On the side of a robot joint away from its drive, this hollow journal is fixed in the arm's cheek and turns in a ball bearing, while an 18 mm cable bundle passes through it. From the cheek's outer face inward, the cheek has an 81.5 mm bore 10 mm long with a mouth 83.2 mm wide and 2 mm deep, from which a cone at 30° to the axis narrows to the bore at 3.5 mm, and four M4 threads on an 89.5 mm circle; a lip seal for a 55 mm shaft lies at 13 to 20 mm and the bearing, of 55 mm bore, at 20.5 to 29.5 mm. The drive side alone locates the joint, so the bearing must be free to slide; in work it brings up to 2.5 kN radially, the joint is sealed to IP67, a cable screw with a 7 mm head 19 mm off the axis must be reached through the middle, and 6,000 are needed a year.

Reaching the cable screw takes a hole of 2 × (19 + 3.5) = 45 mm, so the bore is 48 mm. That leaves a 3.5 mm wall under the 55 mm journal. With 2.5 kN acting 14 mm beyond the cheek's support, the wall sees only about 5 MPa, so 6061-T6 is strong enough.

Bare aluminium would wear under the lip and the sliding bearing, so the part is hard anodised. The journal is turned 0.07 mm small. The coating adds 0.05 mm and leaves a sliding fit.

An 81.5 mm shoulder centres it in the cheek, with a groove for a 1.5 mm O-ring beyond the widened mouth. Four ears, 5 mm thick, take the screws. The outer mouth opens to 73 mm, so the cables bend over a slope. Tube stock saves boring out the middle.

CAD program (build123d, mm):

```python
"""Trunnion. The joint's support bearing and its seal run on it; the harness passes through its middle.

Its axis is z; z = 0 is the cheek's outer face, and depths inward from there are negative.
"""

import math
from collections import namedtuple
from build123d import *

PITCH = {3: 0.5, 4: 0.7, 5: 0.8, 6: 1, 8: 1.25, 10: 1.5, 12: 1.75}
CLEAR = {3: 3.4, 4: 4.5, 5: 5.5, 6: 6.6, 8: 9, 10: 12}
LEAD_IN = 0.5
FIT = 0.03
ANODISED_FIT = 0.07
CLOCK_SLOT = 0.6  # between the centres of the slot for a clocking dowel
JOINT_HALF = 55
CHEEK_IN = 58
TRUNNION_SEAT = 68
RING_LEAD = 30
SUPPORT_BEARING = (55, 72, 9)
SUPPORT_SEAL_W, SEAL_GAP = 7, 0.5
SUPPORT_X = JOINT_HALF - SUPPORT_SEAL_W - SEAL_GAP - SUPPORT_BEARING[2]
TRUNNION_BORE = 48
TRUNNION_MOUTH = 73
TRUNNION_PILOT = 81.5
TRUNNION_PCD = 89.5
TRUNNION_T = 5
X, Y, Z = Vector(1, 0, 0), Vector(0, 1, 0), Vector(0, 0, 1)
WAYS = {"+X": X, "-X": -X, "+Y": Y, "-Y": -Y, "+Z": Z, "-Z": -Z}
CENTRE = [(0, 0)]


def across(axis, level):
    """The sketch plane square to an axis; its coordinates are (y, z), (x, z) or (x, y)."""
    return {"X": Plane.YZ.offset(level), "Y": Plane.XZ.offset(-level), "Z": Plane.XY.offset(level)}[axis]


def at(way, level, spot=(0, 0), turn=0):
    """A place on a face that looks that way, with z out of the face."""
    origin = across(way[1], level).from_local_coords(spot)
    return Plane(origin, Y if way[1] == "X" else X, WAYS[way]).location * Rot(0, 0, turn)


def polar(r, angle, centre=(0, 0)):
    return centre[0] + r * math.cos(math.radians(angle)), centre[1] + r * math.sin(math.radians(angle))


def circle_of(pcd, count, start=0, centre=(0, 0)):
    return [polar(pcd / 2, start + 360 * k / count, centre) for k in range(count)]


def band(circles, inset=0):
    """The face inside a band laid anticlockwise round circles (u, v, radius): arcs and their tangents."""
    runs, edges = [], []
    for (u, v, r), (p, q, s) in zip(circles, circles[1:] + circles[:1]):
        a = math.degrees(math.atan2(q - v, p - u) - math.acos((r - s) / math.hypot(p - u, q - v)))
        runs.append((Vector(polar(r - inset, a, (u, v))), Vector(polar(s - inset, a, (p, q)))))
    for (a, b), (c, _) in zip(runs, runs[1:] + runs[:1]):
        edges += [Edge.make_line(a, b), Edge.make_tangent_arc(b, b - a, c)]
    return Face(Wire(edges))


def broken(profile):
    """The corners (r, z) of a turned section; a third figure at a corner is its chamfer."""
    points = []
    for before, corner, after in zip(profile[-1:] + profile[:-1], profile, profile[1:] + profile[:1]):
        here = Vector(corner[:2])
        ends = [here + (Vector(p[:2]) - here).normalized() * corner[2] for p in (before, after)] if len(corner) > 2 else [here]
        points += [(p.X, p.Y) for p in ends]
    return points


def half_section(profile):
    """A turned section, ready to revolve about z."""
    return Face(Wire.make_polygon([(r, 0, z) for r, z in broken(profile)]))


def groove(floor, start, width):
    return half_section([(floor, start), (floor + 2, start), (floor + 2, start + width), (floor, start + width)])


Holes = namedtuple("Holes", "kind way level spots d depth pilots", defaults=[CENTRE])


def places(holes, lift=0):
    """The mouth of each hole, or a place so far above it."""
    return [at(holes.way, holes.level, spot) * Pos(0, 0, lift) for spot in holes.spots]


def hole_tool(kind, d, depth):
    r = d / 2
    wall = [(r, 0), (r, -depth)]
    if kind == "tap":
        core, run_out = (d - PITCH[d]) / 2, depth + 2 * PITCH[d]
        wall += [(core, -depth), (core, -run_out)]
    if kind == "bore":
        wall = [(r + LEAD_IN, 0), (r, -LEAD_IN), (r, -depth)]
    if kind == "cone":
        wall = [(r + depth * math.tan(math.radians(RING_LEAD)), 0), (r, -depth)]
    return Solid.revolve(half_section([(0, 0), *wall, (0, wall[-1][1])]), 360, Axis.Z)


def slot_outlines(holes, inset=0):
    ways = [math.degrees(math.atan2(v - q, u - p)) for (u, v), (p, q) in zip(holes.spots, holes.pilots)]
    return [band([(*polar(side * CLOCK_SLOT / 2, way, spot), (holes.d + FIT) / 2) for side in (-1, 1)], inset) for spot, way in zip(holes.spots, ways)]


def cut_holes(table):
    """Cuts a table of holes in the part that is being built."""
    for holes in table.values():
        if holes.kind == "slot":
            add([Solid.extrude(across(holes.way[1], holes.level) * slot, -holes.depth * WAYS[holes.way]) for slot in slot_outlines(holes)], mode=Mode.SUBTRACT)
        else:
            tool = hole_tool(holes.kind, holes.d, holes.depth)
            add([place * tool for place in places(holes)], mode=Mode.SUBTRACT)


def journal_r(d):
    """The radius of what is hard anodised and then slides into a bore of size d."""
    return (d - ANODISED_FIT) / 2


EAR_R, TRUNNION_END, TRUNNION_STEP = 5, SUPPORT_X - 1 - TRUNNION_SEAT, CHEEK_IN - 1 - TRUNNION_SEAT
TRUNNION_PROFILE = [(TRUNNION_BORE / 2, TRUNNION_END, 1), (journal_r(SUPPORT_BEARING[0]), TRUNNION_END, 1), (journal_r(SUPPORT_BEARING[0]), TRUNNION_STEP),
                    (journal_r(TRUNNION_PILOT), TRUNNION_STEP, 0.5), (journal_r(TRUNNION_PILOT), 0), (TRUNNION_PCD / 2 + EAR_R, 0), (TRUNNION_PCD / 2 + EAR_R, TRUNNION_T),
                    (TRUNNION_MOUTH / 2, TRUNNION_T, 1.5), (TRUNNION_MOUTH / 2, -1), (TRUNNION_BORE / 2, TRUNNION_STEP + 2)]
TRUNNION_GROOVE = (39.6, -7, 2)  # radius, start and width, for an O-ring 78 x 1.5
TRUNNION_HOLES = {"screws": Holes("drill", "+Z", TRUNNION_T, circle_of(TRUNNION_PCD, 4), CLEAR[4], TRUNNION_T)}


def trunnion_ears():
    with BuildSketch() as ears:
        Circle(TRUNNION_PILOT / 2 + 0.75)
        with PolarLocations(TRUNNION_PCD / 2 - 0.5, 4):
            Circle(EAR_R + 0.3)
        fillet([v for v in ears.vertices() if math.hypot(v.X, v.Y) < TRUNNION_PCD / 2], 6)
    return ears.face()


ears = trunnion_ears()
with BuildPart() as trunnion:
    revolve(half_section(TRUNNION_PROFILE), Axis.Z)
    extrude(ears, amount=40, both=True, mode=Mode.INTERSECT)
    revolve(groove(*TRUNNION_GROOVE), Axis.Z, mode=Mode.SUBTRACT)
    cut_holes(TRUNNION_HOLES)

result = trunnion.part
```
